The main negative leads in a drone's body meet on this part. It lies on four 8 mm nylon saddles, 37 mm from the centre, at -22.5°, 67.5°, 157.5° and 247.5°; their tops are z = 0 and take 2.9 mm tapping screws.

Cable lugs land on the same 37 mm circle; their palms are 12 mm wide for the batteries, 8.5 mm for the arms and 8 mm for the board:

- arms, M4: two at each of 45°, 135°, 225° and 315°, 5 mm to either side of that line
- batteries, M5: 8 mm to the left of the 90° and 270° lines, looking outward
- circuit board, M4: 5 mm to the left of the 0° line

The leads go outward over the positive conductor, which begins at 54 mm radius; the arms' lugs on it reach z = 4.6. A deck covers everything at z = 17. No nut can be reached from below.

Current is 160 A in hover, 250 A lasting and 400 A briefly, with damp air. We build 100 drones a year.

A closed ring gives the current two ways round to every arm. I use copper, 14 mm wide and 5 mm thick: 70 mm² each way. If one battery feeds the whole hover, 160 A splits into about 80 A a side, or 80 / 70 = 1.1 A/mm², or 1.8 beside an M5 thread, so the ring hardly warms.

The thickness has two more uses. It holds M4 and M5 threads directly, since no nut can be reached. It also puts the lugs at z = 5, just above the positive side's lugs at 4.6, so the leads can pass outward between them.

The ring is 88 mm outside and 60 mm inside. That leaves 10 mm to the positive conductor and a full landing for the lugs. Eight M4 threads serve the arms, one the board, and two M5 threads the batteries. Four 3.4 mm holes take the saddle screws.

It is laser cut from sheet, drilled, tapped and tinned, which keeps the contact faces from tarnishing in damp air.

CAD program (FreeCAD, mm):

```python
"""Minus bus ring."""

import math
import FreeCAD as App
import Part
from FreeCAD import Vector

CLEAR = {2.5: 2.9, 3: 3.4, 4: 4.5, 5: 5.5, 6: 6.6, 8: 9}
ARM_ANGLES = (45, 135, 225, 315)  # far right, far left, near left, near right
RING_W = 14
RING_T = 5
MINUS_R = 37
STUD_Y, PACK_STUD, PACK_STUD_X, RING_FIX_ANGLE = 5, 5, 8, 22.5
ARM_STUDS = {1: (15, 16), -1: (STUD_Y, 0)}  # 1: positive conductor, -1: this ring; the lugs' offset from the arm's line, and their toe-in in degrees


def turned(points, angles):
    """Points of a plan, repeated at each angle about the origin."""
    return [(x * math.cos(a) - y * math.sin(a), x * math.sin(a) + y * math.cos(a))
            for a in map(math.radians, angles) for x, y in points]


def on_ring(radius, offset):
    return math.sqrt(radius ** 2 - offset ** 2), offset


QUARTERS = (0, 90, 180, 270)


def bores(places, diameter):
    return [Part.makeCylinder(diameter / 2, RING_T + 2, Vector(x, y, -1)) for x, y in places]


def annulus(outside, bore, height):
    return Part.makeCylinder(outside / 2, height).cut(
        Part.makeCylinder(bore / 2, height + 2, Vector(0, 0, -1)))


def ring_holes(radius, side):
    """Places of the tapped holes for the arms, the circuit board and the batteries, and of the saddle screws' holes."""
    return (turned([on_ring(radius, s * ARM_STUDS[side][0]) for s in (1, -1)], ARM_ANGLES), [on_ring(radius, -side * STUD_Y)],
            turned([on_ring(radius, -side * PACK_STUD_X)], PACK_ANGLES),
            turned([(radius, 0)], [a + side * RING_FIX_ANGLE for a in QUARTERS]))


PACK_ANGLES = (90, 270)
radius = MINUS_R
side = -1

arms, board, packs, fixings = ring_holes(radius, side)
ring = annulus(2 * radius + RING_W, 2 * radius - RING_W, RING_T)
ring = ring.cut(bores(arms + board, 4) + bores(packs, PACK_STUD) + bores(fixings, CLEAR[3]))

result = ring
Part.show(result)
```
